A laser carriage finds its zero on a tiny lever switch at the end of its beam. The switch needs a holder that also stops the carriage before it crushes the case.

Distances run toward the carriage from the line through the switch's two holes:

- The lever trips with the carriage at 7.0 mm; the case ends at 5.0 mm.
- The switch lies flat on the beam's face, centred on its slot: 12.8 mm across the slot, 6.5 mm along it, 5.8 mm thick. Its 2.1 mm holes are 6.5 mm apart. Two wires leave from behind and go down.
- The slot is 6.2 mm wide at its narrowest and takes an M3 slot nut.
- The carriage strikes from 1 mm off the beam's face outward, above the slot's centreline, with up to 44 N.

The position along the beam must be adjustable. 100 a year.

The stop face has to fall between 7.0 and 5.0 mm. I put it at 5.8 mm: the carriage goes 1.2 mm past the trip point and stays 0.8 mm off the case.

A cap over the switch does both jobs. It is 28 × 16 mm with a 1.6 mm front wall, and is open toward the carriage for the lever. Two 1.9 mm pins locate the switch by its own holes, so it needs no screws and is trapped against the beam. A gap in the lower side lets the wires out.

One M3 screw, 13 mm behind the pins, clamps the hood to a slot nut. A 5.8 mm wide key enters the slot behind it and prevents twisting, but lets the hood slide for setting. At a friction of 0.2, 220 N of clamp holds the 44 N.

It is PETG, printed solid on its front face with the pins upward, which needs no support.

The part in CadQuery (millimetres):

```python
"""Switch hood. Holds the X switch against the beam on two pins, and stops the carriage. The origin is between the pins, on the front face; X points to the carriage, Y down and Z to the beam."""

import cadquery as cq

M3_CLEAR = 3.4
SWITCH = (6.5, 12.8, 5.8)
SWITCH_HOLES = 6.5
SWITCH_HOLE_D = 2.1
SWITCH_BACK = 1.5
SWITCH_REACH = 5.8  # from its holes to the hard stop: the lever is met at 9.2 and trips at 7, and nothing reaches the case at 5
HOOD, HOOD_WALL, HOOD_SCREW, HOOD_KEY = (28, 16), 1.6, -13, (3.5, 5.8, 3)

length, width, thick = SWITCH
front = SWITCH_REACH
back = front - HOOD[0]

hood = cq.Workplane("XY", origin=(back, 0, 0)).box(*HOOD, HOOD_WALL + thick, centered=(False, True, False))
pocket = cq.Workplane("XY", origin=(front - length - 7, 0, HOOD_WALL)).box(
    length + 7, width + 0.3, thick, centered=(False, True, False)
)
# the leads leave downward
leads = cq.Workplane("XY", origin=(-SWITCH_BACK - 3.5, 0, HOOD_WALL)).box(
    5, HOOD[1], thick, centered=(True, False, False)
)
pins = (
    cq.Workplane("XY")
    .pushPoints([(0, -SWITCH_HOLES / 2), (0, SWITCH_HOLES / 2)])
    .circle(SWITCH_HOLE_D / 2 - 0.1)
    .extrude(HOOD_WALL + thick - 1)
)
# lies in the beam's slot
key = cq.Workplane("XY", origin=(back, 0, HOOD_WALL + thick)).box(*HOOD_KEY, centered=(False, True, False))

result = (
    hood.cut(pocket)
    .cut(leads)
    .union(pins)
    .union(key)
    .faces("<Z")
    .workplane(origin=(HOOD_SCREW, 0, 0))
    .hole(M3_CLEAR)
)
```
